An RFID reader that reads tags in the floor needs a support under a transport vehicle, 200 times a year. The reader is 80 mm wide, 56 mm long, 25 mm deep and 150 g, and hangs with its top face 56 mm above the floor and its middle 40 mm ahead of the front face of a steel cross tube, which spans 30 to 90 mm above the floor; two M4 x 30 screws pass up through it, 28 mm either side of its middle. About 70 mm is free above the reader, and the floor is dry, with dust and wire ends.

The load is next to nothing, so the bracket only has to hold the height and take the screws. A flat plate does both: 80 mm wide and 55 mm deep, laser-cut from S235 and welded by its rear edge to the cross tube's face. An angle bolted to the tube would need holes in the tube and a bend, for no gain.

The thickness comes from the thread. The M4 x 30 screws pass through 25 mm of reader and leave 5 mm, so a 6 mm plate takes the whole of it, seven turns, in tapped holes with no nuts to hold from above. The plate reaches 15 mm past the screws, and its corners are rounded by 3 mm.

The part in FreeCAD (millimetres):

```python
"""Reader bracket. The origin is midway between the screws, on the plate's underside, 56 above the floor; z points up and y toward the cross tube."""

import FreeCAD as App
import Part
from FreeCAD import Vector

TUBE_W = 30
THIN_PLATE = 6
JACK_Y, CROSS_Y = 985, 95                    # along the vehicle, the cross tube's middle is at 985 - 95
READER_Y = 835
READER_SCREW_X = 28
SIDES = (1, -1)


def holes(points, d):
    """Round holes through the plate."""
    return [Part.makeCylinder(d / 2, THIN_PLATE + 2, Vector(x, y, -1)) for x, y in points]


reach = JACK_Y - CROSS_Y - TUBE_W / 2 - READER_Y
plate = Part.makeBox(80, reach + 15, THIN_PLATE, Vector(-40, -15, 0))
corners = [e for e in plate.Edges if abs(e.Vertexes[0].Z - e.Vertexes[1].Z) > THIN_PLATE / 2]
plate = plate.makeFillet(3, corners)
result = plate.cut(holes([(k * READER_SCREW_X, 0) for k in SIDES], 4))    # M4

Part.show(result)
```
